On each arm of an eight-rotor spraying drone, one plate joins the motor to the clamps on the arm tube, which makes 160 a year. Take the motor's axis as the datum, with x outward along the arm. The clamps are 8 mm thick and 39 mm wide, at x = -84, -44 and 32, each with two M3 bolts at y = ±15.5. The motor's foot is 50 mm across, with four M3 threads on a 35 mm circle at 45 degrees to the arm, and 9 mm air vents at radius 21 mm at 90, 180 and 270 degrees. An 11 mm washer turns at its centre and reaches 0.5 mm below the foot, with a screw head under it. The tube's top lies 3 mm below the clamps' upper faces. The motor pulls up with 62 N, its torque peaks at 1.4 N m, and spray must drain.

All the interfaces lie in one plane, so this is a flat laser-cut plate in 2 mm 6061-T6, tumbled and anodised.

A strip 124 x 39 mm covers the three clamps exactly, and a 50 mm disc widens it under the motor's foot. The centre hole is 14 mm, which leaves 1.5 mm round the turning washer.

The vents continue the motor's own. The one toward the hub is a closed slot; the two at the sides run out through the edge, so air leaves and water drains.

These cuts leave the weakest section across the motor's axis: two strips of 9.5 mm. Between the clamps at -44 and 32 mm, 62 N gives 62 x 44 x 32 / 76 = 1,150 N mm. The section modulus is 12.7 mm³, hence 91 MPa, even without help from the motor's foot. That is about a third of yield.

A 24 x 20 mm window between the two inner clamps saves mass.

The part in OpenSCAD (millimetres):

```openscad
// Motor plate.

$fn = 96;

PLATE_T = 2;
M3_CLEAR = 3.4;
MOTOR_R = 700;
BOLT_SPAN = 31;
CLAMP_W = 39;
CLAMP_T = 8;
MOUNT_STATIONS = [616, 656, 732];
MOTOR_PCD = 35;
BASE_FOOT_D = 50;
VENT_ANGLES = [90, 180, 270];
VENT_D = 9;
VENT_R = 21;

MOUNT_BOLTS = [for (r = MOUNT_STATIONS, s = [-1, 1]) [r - MOTOR_R, s * BOLT_SPAN / 2]];
MOTOR_SCREWS = [for (a = [45:90:315]) MOTOR_PCD / 2 * [cos(a), sin(a)]];

module rounded_rectangle(length, width, r) {
    offset(r = r)
        square([length - 2 * r, width - 2 * r], center = true);
}

// The outline with the clamps' bolt holes and the window; the origin lies on the motor's axis.
module mount_blank() {
    start = MOUNT_STATIONS[0] - CLAMP_T / 2 - MOTOR_R;
    end = MOUNT_STATIONS[2] + CLAMP_T / 2 - MOTOR_R;
    difference() {
        union() {
            translate([(start + end) / 2, 0])
                rounded_rectangle(end - start, CLAMP_W, 2);
            circle(d = BASE_FOOT_D);
        }
        for (p = MOUNT_BOLTS)
            translate(p)
                circle(d = M3_CLEAR);
        translate([(MOUNT_STATIONS[0] + MOUNT_STATIONS[1]) / 2 - MOTOR_R, 0])
            rounded_rectangle(24, 20, 5);
    }
}

linear_extrude(PLATE_T)
    difference() {
        mount_blank();
        circle(7);
        // the cooling air leaves here, and spray drains; those at the sides are open to the edge
        for (angle = VENT_ANGLES)
            rotate(angle)
                hull()
                    for (x = [VENT_R, VENT_R + VENT_D / 2])
                        translate([x, 0])
                            circle(d = VENT_D);
        for (p = MOTOR_SCREWS)
            translate(p)
                circle(d = M3_CLEAR);
    }
```
